Skeleton of a thermal cycler's lid; 2,000 a year. Positions are forward of and above the hinge axis, and sideways from the middle.

- Hinge pins, 7.95 mm with 6.4 mm flats, turn with the lid inboard of ±50.5.
- Fixed horns at ±54, tip radius 4, 5.1 forward and 17.3 above, stop it at 100 degrees, with 12 N m.
- Handle pivots: flanged 14 mm bushes, 107 forward, 28 above, seated at ±80.
- 5.9 mm crank rod: 17 mm from the pivot, swings 70 degrees forward from 5 behind bottom, then stops.
- Sliders 10 mm wide, 140 forward, 2 below to 44 above, rise 9.8.
- Tray: M3 screws at ±40, 180 and 6 forward, seats 15 below; collar 144.4 x 110.4, centred 107 forward.
- Catch: M4 screw, right, 152 forward, 9 above. Switch: M2 screws, left, 93 forward, 11 above.
- Counterbalance leg, 2.6 mm: 66 N up, right, 24 forward, 9.5 above.
- Cable: rises at the middle through a fixed hood, 32 mm wide, from 9 forward to 15 behind, top 17 below; tied at the middle, 27 forward, and 62 left, 31 forward.

All the lid's bearings must keep their places relative to each other, so one sheet carries them: 3 mm S355, laser cut, bent up at both sides and at the two lugs, then zinc plated. At 2,000 a year this needs no press tool.

- **Walls:** 65 mm high round the pivots and sliders, and lower at front and rear. The slider slots are 10.3 mm wide and open at the top, so the sliders drop in from above.
- **Crank slots:** arcs 7 mm wide. Their front ends stop the rod when the handle is fully up.
- **Lugs:** their holes have flats, so the hinge pins turn with the lid.
- **Open stop:** the horns land on the flat floor. 12 N m / 16 mm = 750 N, half at each lug. The neck to each lug is 24.5 mm wide and sees 375 N x 12.5 mm / 37 mm³ = 130 MPa in bending; twist adds to that, hence the structural steel.
- **Spring notch:** open to the rear, so the leg can be slid in.

The model, in FreeCAD:

```python
"""Lid frame. The hinge axis lies at y = 177, z = 196; forward is -y, right is +x, and the middle is x = 0."""

import math
import FreeCAD as App
import Part
from FreeCAD import Vector

X, Y, Z = Vector(1, 0, 0), Vector(0, 1, 0), Vector(0, 0, 1)
SIDES = (-1, 1)
HEAVY = 3
M2 = 2
M3 = 3
M4 = 4
DECK = 175
BLOCK_Y = 70
HINGE = (177, 196)
UNDERSIDE = DECK + 1
BRACKET_X = 54
BRACKET_T = 5
HINGE_BORE = 8
HOOD = 16
SKIRT = (140, 106)
FRAME, FRAME_HALF, FRAME_ENDS = UNDERSIDE + 5, 83, (-10, 164.5)
TRAY_SCREWS = [(x, y) for x in (-40, 40) for y in (-3, 171)]
COIL = 19
COIL_WIRE = 2.6
COIL_LEG = 24
LID_TIE = (0, 150)
SWITCH_TIE = (-62, 146)
PIVOT = (BLOCK_Y, 224)
HANDLE_SWING = 70
CRANK, PAST_CENTRE, ROD = 17, 5, 6
CATCH_AT = (25, 205)
CARRIER_LOW = 193
SLIDER = (10, 46, 7)
SLIDER_AT = (37, 217)
SWITCH_TILT = 25
SWITCH_HOLES = (-4.75, 4.75)
SWITCH_SLOT = 2.4
LEVER, LEVER_REACH = (-8.6, 7.6, 3.2), 14
LEVER_PRESSED = 3.5


def polar(radius, degrees, about=(0, 0)):
    return about[0] + radius * math.cos(math.radians(degrees)), about[1] + radius * math.sin(math.radians(degrees))


def grown(size, margin):
    return size[0] + 2 * margin, size[1] + 2 * margin


ROD_AT = polar(CRANK, PAST_CENTRE - 90, PIVOT)
ROD_ON_LEVER = polar(ROD / 2 + 0.1, LEVER_PRESSED + 90, polar(LEVER_REACH, LEVER_PRESSED, LEVER))
SWITCH_DIR = Vector(0, *polar(1, -90 - SWITCH_TILT))
SWITCH_PLACE = App.Placement(Vector(-FRAME_HALF, *ROD_AT), App.Rotation(SWITCH_DIR, SWITCH_DIR.cross(X), X * -1))
SWITCH_PLACE = SWITCH_PLACE * App.Placement(Vector(*ROD_ON_LEVER) * -1, App.Rotation())


def across(profile, x0=-160, x1=160):
    """A side view, drawn in y and z, from x0 to x1."""
    place = App.Placement(X * x0, App.Rotation(Y, Z, X))
    return profile.transformed(place.toMatrix()).extrude(X * (x1 - x0))


def along(profile, y0, y1):
    """A front view, drawn in x and z, from y0 to y1."""
    place = App.Placement(Y * y0, App.Rotation(X, Z, Y * -1))
    return profile.transformed(place.toMatrix()).extrude(Y * (y1 - y0))


def face(edges):
    return Part.Face(Part.Wire(Part.sortEdges(edges)[0]))


def outline(*corners):
    """A polygon; a third number rounds that corner."""
    edges, ends = [], []
    for before, corner, after in zip(corners[-1:] + corners[:-1], corners, corners[1:] + corners[:1]):
        point = Vector(corner[0], corner[1], 0)
        start = end = point
        if len(corner) > 2:
            radius = corner[2]
            a = (Vector(before[0], before[1], 0) - point).normalize()
            b = (Vector(after[0], after[1], 0) - point).normalize()
            half = a.getAngle(b) / 2
            start, end = (point + d * (radius / math.tan(half)) for d in (a, b))
            middle = point + (a + b).normalize() * (radius / math.sin(half) - radius)
            edges.append(Part.Arc(start, middle, end).toShape())
        ends.append((start, end))
    for (_, a), (b, _) in zip(ends, ends[1:] + ends[:1]):
        if a.distanceToPoint(b) > 1e-6:
            edges.append(Part.LineSegment(a, b).toShape())
    return face(edges)


def bent(t, *corners):
    """The section of a bent sheet, which lies to the left of the line through the corners."""
    line = [Vector(x, y, 0) for x, y in corners]
    normals = [Z.cross(b - a).normalize() for a, b in zip(line, line[1:])]
    near, far = [], []
    for point, a, b in zip(line, normals[:1] + normals, normals + normals[-1:]):
        other, turn = point + (a + b) * (t / (1 + a.dot(b))), a.cross(b).z
        radii = [(), ()] if abs(turn) < 1e-9 else [(2 * t,), (t,)] if turn > 0 else [(t,), (2 * t,)]
        near.append((point.x, point.y, *radii[0]))
        far.append((other.x, other.y, *radii[1]))
    return outline(*near, *far[::-1])


def disc(radius, at):
    return face([Part.makeCircle(radius, Vector(at[0], at[1], 0))])


def rounded(width, height, radius, at=(0, 0)):
    """A rectangle with round corners, centred on a point."""
    x, y = at
    return outline(*[(x + i * width / 2, y + j * height / 2, radius) for i, j in ((-1, -1), (1, -1), (1, 1), (-1, 1))])


def double_d(d, flats):
    x, y = math.sqrt(d ** 2 - flats ** 2) / 2, flats / 2
    return face([
        Part.LineSegment(Vector(-x, -y, 0), Vector(x, -y, 0)).toShape(),
        Part.Arc(Vector(x, -y, 0), Vector(d / 2, 0, 0), Vector(x, y, 0)).toShape(),
        Part.LineSegment(Vector(x, y, 0), Vector(-x, y, 0)).toShape(),
        Part.Arc(Vector(-x, y, 0), Vector(-d / 2, 0, 0), Vector(-x, -y, 0)).toShape(),
    ])


def slot_arc(radius, start, end, width, about):
    """A slot with round ends along an arc."""
    def at(r, degrees, centre=about):
        return Vector(*polar(r, degrees, centre))

    inner, outer, middle = radius - width / 2, radius + width / 2, (start + end) / 2
    start_cap = at(width / 2, start - 90, polar(radius, start, about))
    end_cap = at(width / 2, end + 90, polar(radius, end, about))
    return face([
        Part.Arc(at(outer, start), at(outer, middle), at(outer, end)).toShape(),
        Part.Arc(at(outer, end), end_cap, at(inner, end)).toShape(),
        Part.Arc(at(inner, end), at(inner, middle), at(inner, start)).toShape(),
        Part.Arc(at(inner, start), start_cap, at(outer, start)).toShape(),
    ])


def tie_slots(at, turn=0):
    """Two slots, with a bar between them for a cable tie; the wires run along y unless it is turned."""
    return [rounded(3, 6, 1, (s * 4, 0)).rotated(Vector(), Z, turn).translated(Vector(*at)) for s in SIDES]


HINGE_PIN = dict(d=HINGE_BORE - 0.05, flats=6.4)
PIVOT_BUSH = dict(thread=14)  # M14 x 1; a nut clamps it in the frame

(y0, y1), ear, top = FRAME_ENDS, BRACKET_X - BRACKET_T / 2 - 1, PIVOT[1] + 22
notch, notch_w = HINGE[1] + COIL / 2 + COIL_WIRE / 2, COIL_WIRE + 1
front, rear = (SLIDER_AT[0] + s * (SLIDER[0] / 2 + 0.15) for s in SIDES)
guide = [(rear, top, 2), (rear, CARRIER_LOW), (front, CARRIER_LOW), (front, top, 2)]
flange = across(outline((y0, FRAME), (y1, FRAME), (y1, 214, 3), (105, 214, 10), (80, top, 12), *guide, (16, top, 5), (5, 198, 5), (y0, 198, 3)))
flange = flange.cut([
    across(outline((HINGE[0] - COIL_LEG - 3, notch - notch_w, 1), (y1 + 1, notch - notch_w), (y1 + 1, notch), (HINGE[0] - COIL_LEG - 3, notch, 1))),
    across(disc(PIVOT_BUSH["thread"] / 2 + 0.1, PIVOT)),
    across(slot_arc(CRANK, PAST_CENTRE - HANDLE_SWING - 88.3, PAST_CENTRE - 89, ROD + 1, PIVOT)),
])
lug = across(outline((y1 + HEAVY, FRAME), (HINGE[0] + 8, FRAME), (HINGE[0] + 8, HINGE[1] + 9, 7), (y1 + HEAVY, HINGE[1] + 9, 7)))
lug = lug.cut(across(double_d(HINGE_PIN["d"] + 0.25, HINGE_PIN["flats"] + 0.25).translated(Vector(*HINGE))))

lugs = along(bent(HEAVY, (-ear, top), (-ear, FRAME), (ear, FRAME), (ear, top)), y1, HINGE[0] + 10).common(lug)
bridge_w = 2 * ear - 4 * HEAVY
bridge = Part.makeBox(bridge_w, 6, HEAVY, Vector(-bridge_w / 2, y1 - 3, FRAME))

frame = along(bent(HEAVY, (-FRAME_HALF, top), (-FRAME_HALF, FRAME), (FRAME_HALF, FRAME), (FRAME_HALF, top)), y0, y1)
frame = frame.common(flange).fuse([bridge, lugs]).removeSplitter()

openings = [
    rounded(*grown(SKIRT, 2.8), 4, (0, BLOCK_Y)),
    rounded(2 * HOOD + 8, 42, 3, (0, HINGE[0] + 5)),
    *[disc(M3 / 2, at) for at in TRAY_SCREWS],
    *tie_slots(LID_TIE),
    *tie_slots(SWITCH_TIE, 90),
]
frame = frame.cut([opening.translated(Z * FRAME).extrude(Z * HEAVY) for opening in openings])

switch_holes = [
    disc(M2 / 2, (SWITCH_HOLES[0], 0)),
    rounded(SWITCH_SLOT, 2 * SWITCH_SLOT, SWITCH_SLOT / 2, (SWITCH_HOLES[1], 0)),
]
frame = frame.cut([hole.transformed(SWITCH_PLACE.toMatrix()).extrude(X * HEAVY) for hole in switch_holes])
frame = frame.cut(Part.makeCylinder(M4 / 2, HEAVY, Vector(FRAME_HALF, *CATCH_AT), X * -1))

result = frame.removeSplitter()
Part.show(result)
```
